Solar module frames are anodised, and the oxide insulates. This part connects two neighbouring frames to the clamp that holds them, with no scraping by the installer, and spaces them apart.

- It fits the underside of an aluminium cap, 40 mm long. The cap has a central rib 18.5 mm wide and 2.8 mm deep, with 0.4 mm corners and 0.8 mm radii at its root. Flat wings reach 22 mm from the centre on both sides.
- An M6 screw passes through the rib's centre. A rubber ring on it, 7.5 mm across, holds this part up.
- On the lowest frames, the clamp's base comes within 1.6 mm of the rib's underside.
- The frames butt against this part on both sides, at most 22 mm apart. It must still bond if a frame lies 2 mm off.
- Clamping force: 3.8 to 5.6 kN over both frames.
- Resistance from frame to rail: at most 0.1 ohm.
- 500,000 a year, for 25 years outdoors.

Piercing oxide takes a hard, small contact that does not fold. Stainless 304 strip, 0.4 mm thick, is formed in a progressive die into a hat that straddles the rib with 0.2 mm of play a side. Outside it measures 19.7 mm, which sets the module gap.

The flanges lie under the wings and carry four drawn collars, 1.9 mm across, 1.5 mm in bore and 0.5 mm high. The wings back them, so they are loaded endwise: 3.8 kN / 4 / 1.07 mm² is about 890 MPa. Whether they pierce every frame's oxide needs a test. They sit 13 mm from the centre, so a frame 2 mm off still lies under them. Four pointed corner teeth, bent down 35°, scrape the frame as they flatten.

Inside bend radii equal the sheet's thickness. The floor's ears, 16.5 mm wide, carry the blank through the die and stop short of the bends. The 6.4 mm hole is smaller than the ring, which therefore holds the plate up.

The part in CadQuery (millimetres):

```python
"""Bonding plate."""

from math import isclose
import cadquery as cq

CAP_L = 40
RIB_W, RIB_H = 18.5, 2.8
SHEET, BEND_R, RIB_PLAY = 0.4, 0.4, 0.2
PLATE_L, EAR_W, EAR_R, NOTCH_R = 32.5, 16.5, 0.4, 0.2
PLATE_W, PLATE_HOLE = 35, 6.4
TOOTH_W, TOOTH_L, TOOTH_NECK, TOOTH_ANGLE = 5, 2.1, 0.4, 35
COLLAR_BORE, COLLAR_H, COLLAR_PITCH_X, COLLAR_PITCH_Y = 1.5, 0.5, 22, 26
PLATE_INSIDE = RIB_W + 2 * RIB_PLAY


def both_sides(half):
    """A symmetric outline from the corners (across, up, radius) of one half."""
    return half + [(-u, v, r) for u, v, r in reversed(half) if u]


HAT_SECTION = both_sides([
    (PLATE_INSIDE / 2 + SHEET, -SHEET, BEND_R + SHEET),
    (PLATE_INSIDE / 2 + SHEET, RIB_H - SHEET, BEND_R),
    (PLATE_W / 2, RIB_H - SHEET, 0),
    (PLATE_W / 2, RIB_H, 0),
    (PLATE_INSIDE / 2, RIB_H, BEND_R + SHEET),
    (PLATE_INSIDE / 2, 0, BEND_R),
])


def make_hat():
    """The folded sheet, with its bends rounded."""
    hat = (
        cq.Workplane("YZ", origin=(-PLATE_L / 2, 0, 0))
        .polyline([(u, v) for u, v, _ in HAT_SECTION])
        .close()
        .extrude(PLATE_L)
    )
    for u, v, r in HAT_SECTION:
        if r:
            hat = hat.edges(cq.selectors.NearestToPointSelector((0, u, v))).fillet(r)
    return hat


def make_tooth():
    """A pointed tab at the end of a flange, bent down to scrape the frame as it is pressed flat."""
    x, y, z = PLATE_L / 2, (PLATE_W - TOOTH_W) / 2, RIB_H - SHEET
    neck = (
        cq.Workplane("YZ", origin=(x, y, z))
        .rect(TOOTH_W, SHEET, centered=(True, False))
        .extrude(TOOTH_NECK)
    )
    bend = (
        cq.Workplane("YZ", origin=(x + TOOTH_NECK, y, z))
        .rect(TOOTH_W, SHEET, centered=(True, False))
        .revolve(TOOTH_ANGLE, (0, -BEND_R), (1, -BEND_R))
    )
    point = (
        cq.Workplane("XY", origin=(x + TOOTH_NECK, y, z))
        .polyline([(0, -TOOTH_W / 2), (TOOTH_L, 0), (0, TOOTH_W / 2)])
        .close()
        .extrude(SHEET)
        .rotate((x + TOOTH_NECK, y, z - BEND_R), (x + TOOTH_NECK, y + 1, z - BEND_R), TOOTH_ANGLE)
    )
    return neck.union(bend).union(point)


teeth = make_tooth().mirror("XZ", union=True).mirror("YZ", union=True)
cap = cq.Workplane("XY").rect(CAP_L, EAR_W).extrude(-SHEET).edges("|Z").fillet(EAR_R)

plate = make_hat().union(teeth).union(cap)

# Rounded inner corners at the roots of the ears and teeth
plate = (
    plate.edges("|Z")
    .filter(
        lambda e: isclose(abs(e.Center().x), PLATE_L / 2, abs_tol=1e-4)
        and isclose(e.Length(), SHEET, abs_tol=1e-4)
    )
    .fillet(NOTCH_R)
)

# Collars and holes, from the top of the flanges down
plate = (
    plate.copyWorkplane(cq.Workplane("XY", origin=(0, 0, RIB_H)))
    .rarray(COLLAR_PITCH_X, COLLAR_PITCH_Y, 2, 2)
    .circle((COLLAR_BORE + SHEET) / 2)
    .extrude(-(SHEET + COLLAR_H))
    .rarray(COLLAR_PITCH_X, COLLAR_PITCH_Y, 2, 2)
    .hole(COLLAR_BORE)
    .pushPoints([(0, 0)])
    .hole(PLATE_HOLE)
)

result = plate
```
